The job is a hinge pin for the arms of a rover claw. It must turn with the front plate of the joint and run in a bush in the rear plate.

Datum is the rear face of the front plate. That plate is 2 mm thick with a reamed 4 mm hole. The bush behind it has a 5 mm bore, is 4 mm long and ends in a 7.5 mm flange. End play should be 0.1 mm.

The worst load is 295 N across the pin, centred about 2 mm behind the datum. The joint swings up to 74° in grease and some dust.

Once the claw is together, a key reaches the joint only from the front. A technician must still be able to take the pin out, and it must not work loose before then. Each claw has six, which makes 12,000 a year.

The pin is held twice. A pressed spigot stops it turning, and an M3 screw from the front pulls the plate against a shoulder. Medium thread lock keeps the screw from working loose, and still lets a key undo it. For removal, the screw is backed off and its head tapped.

It is turned from 303 stainless, which machines freely and does not rust. Spigot, journal and shoulders are cut in one chucking. The journal is 4.97 mm in diameter and 4.1 mm long, which gives 0.03 mm of running play and the 0.1 mm of end play on a 4 mm bush. A head 7 mm across and 0.8 mm thick keeps the bush on.

The spigot is 4.03 mm in diameter but only 1.7 mm long, so the screw head clamps the plate and not the pin's end. The M3 thread runs right through. The spigot's root is the weak section: 295 N × 2.05 mm over 4.45 mm³ is 136 MPa, which 303 carries.

The model, in CadQuery:

```python
"""Pivot pin. Head, journal and spigot. The press fit keeps it from turning; the screw draws the plate onto the journal's shoulder.

z = 0 is the back of the head and z points forward; the datum, the front plate's rear face, is at z = 4.9."""

import cadquery as cq

T = 2  # every plate
M3 = 3
RUN_FIT, PRESS_FIT, END_PLAY = 0.03, 0.03, 0.1
LEAD_IN, PRESS_LEAD = 0.3, 0.15  # a pressed end tapers by the second over the first
BUSH_BORE = 5
BUSH_NOSE = 0.8
FLANGE_H = 1.2
PIN_SEAT, PIN_SPIGOT = 4, 1.7
PIN_HEAD_D, PIN_HEAD_H = 7, 0.8
BUSH_H = FLANGE_H + T + BUSH_NOSE
PIN_JOURNAL = BUSH_H + END_PLAY

journal_r = (BUSH_BORE - RUN_FIT) / 2
spigot_r = (PIN_SEAT + PRESS_FIT) / 2
shoulder_z = PIN_HEAD_H + PIN_JOURNAL
end_z = shoulder_z + PIN_SPIGOT

pin = (
    cq.Workplane("XZ")
    .polyline(
        [
            (0, 0),
            (PIN_HEAD_D / 2, 0),
            (PIN_HEAD_D / 2, PIN_HEAD_H),
            (journal_r, PIN_HEAD_H),
            (journal_r, shoulder_z),
            (spigot_r, shoulder_z),
            # The lead-in of a press fit
            (spigot_r, end_z - LEAD_IN),
            (spigot_r - PRESS_LEAD, end_z),
            (0, end_z),
        ]
    )
    .close()
    .revolve(360, (0, 0), (0, 1))
    .faces(">Z")
    .workplane(origin=(0, 0, end_z))
    .hole(M3)  # tapped through
)

result = pin
```
